Inside a robot's head, a phone is clamped between the front shell and a rigid plate. The part wanted here lies between plate and phone.

- The phone's back is 120 x 62 mm, flat in the middle, with edges rounded by 1.5 mm. It weighs 115 g and gets warm in use.
- The plate is 110 x 85 mm, centred on the phone. It has a 56 x 32 mm window, centred 8 mm above the middle.
- The gap between plate and phone is 1.4 mm, and printed parts make it vary by a few tenths.
- The phone must not rattle when the robot steps, and must not be pressed hard at any point.
- The pad stays in place when the phone is taken out.
- 20 are needed a year.

A gap that varies by tenths calls for something soft that is thicker than the gap. I choose 2 mm foam, squeezed by 0.6 mm, or 30%. It still presses if the gap opens by 0.3 mm, and it spreads the force over the phone's back.

The pad is 100 x 50 mm with 3 mm corners. That keeps it 10 mm inside the phone's ends and 6 mm inside its long edges, so it bears only on the flat part. It is also larger than the plate's window: the plate backs it for 22 mm at each end and 17 mm below, though for only 1 mm above. Glue there keeps the pad in place when the phone comes out.

It is a plain rectangle, cut from sheet by laser without a die.

The part in OpenSCAD (millimetres):

```openscad
// Phone pad.

$fn = 96;

PLATE_R = 3;
PAD_T = 2;
PHONE_PAD = [100, 50];

// A rectangle with round corners.
module rounded(size, r) {
    offset(r = r)
        square([size[0] - 2 * r, size[1] - 2 * r], center = true);
}

module pad(size, t) {
    linear_extrude(height = t)
        rounded(size, PLATE_R);
}

pad(PHONE_PAD, PAD_T);
```
